This piece closes the front of a battery cabinet's welded base and takes the site's floor bracket. Measured from its front face and the floor, with the levelling feet drawn in, the 3 mm steel deck begins 36 mm back, with its top at 47 mm. At each end a base channel, 90.5 mm wide and 44 mm high, also begins 36 mm back. The frame is 645 mm wide, and the door's lower edge hangs 50 mm above the floor. The bracket uses five M12 bolts, 27 mm above the floor, at 0, ±193 and ±279 mm from the middle. A push at the cabinet's top makes it pull down with 2 kN in all. The piece stays in view in a dry room; 3000 are needed a year.

The bracket needs an upright face, and the deck needs an edge to join. One channel gives both: 47 mm high, 645 mm long, with flanges 36 mm deep. Its top flange meets the deck edge to edge for welding, and its lower flange meets the legs of the side channels. It stays 3 mm below the door.

I make it from 3 mm mild steel, cut by laser and bent, since a die would not pay for one piece a cabinet. The bracket's 2 kN acts 34.5 mm in front of the weld. Spread along the top flange, that is 2000 × 34.5 / (645 × 3² / 6) = 71 MPa, well under the yield point of 235 MPa.

The five holes are 14 mm, to clear M12. The 41 mm between the flanges leaves room for a square weld nut behind each.

CAD program (build123d, mm):

```python
"""Base front. The channel that shows under the door."""

from build123d import *

CLEAR = {3: 3.4, 4: 4.5, 5: 5.5, 6: 6.6, 8: 9, 10: 11, 12: 14}  # clearance holes
BASE_T = 3
BASE_H = 47
BASE_FLANGE = 36
BASE_HOLES_X, BASE_HOLE_Z = (-279, -193, 0, 193, 279), 27  # M12, for the front anchor fitted on site
FRAME_X = 322.5


def front(y):
    """Sketch in x, z; a positive amount comes forward."""
    return Plane.XZ.offset(-y)


def side(x):
    """Sketch in y, z; a positive amount goes to the right."""
    return Plane.YZ.offset(x)


def grid(us, vs):
    return [(u, v) for u in us for v in vs]


def circles(plane, points, d):
    with BuildSketch(plane) as sketch, Locations(*points):
        Circle(d / 2)
    return sketch.sketch


def outline(plane, corners, r=0):
    """A closed outline; a corner is (u, v), rounded by r, or (u, v, its own radius)."""
    with BuildSketch(plane) as sketch:
        Polygon(*[c[:2] for c in corners], align=None)
        for c in corners:
            if radius := c[2] if len(c) > 2 else r:
                fillet(sketch.vertices().sort_by_distance((*c[:2], 0))[0], radius)
    return sketch.sketch


def beside(path, distance, left_r, right_r, end_r=0):
    """The line at a distance to the left of a path, with a radius for its left and for its right turns."""
    points = [Vector(*p) for p in path]
    ways = [(b - a).normalized() for a, b in zip(points, points[1:])]
    corners = []
    for p, a, b in zip(points, ways[:1] + ways, ways + ways[-1:]):
        q, turn = p + Vector(0, 0, 1).cross(a + b) * (distance / (1 + a.dot(b))), a.cross(b).Z
        corners.append((q.X, q.Y, end_r if abs(turn) < 1e-6 else left_r if turn > 0 else right_r))
    return corners


def folded(plane, path, t, r=0):
    """Section of a bent sheet: the metal lies left of the path, inside radii are r or one thickness."""
    r = r or t
    return outline(plane, beside(path, 0, r + t, r) + beside(path, t, r, r + t)[::-1])


CUT = Mode.SUBTRACT

with BuildPart() as p:
    extrude(folded(side(0), [(BASE_FLANGE, BASE_H), (0, BASE_H), (0, 0), (BASE_FLANGE, 0)], BASE_T), FRAME_X, both=True)
    extrude(circles(front(0), grid(BASE_HOLES_X, [BASE_HOLE_Z]), CLEAR[12]), -BASE_T, mode=CUT)

result = p.part
```
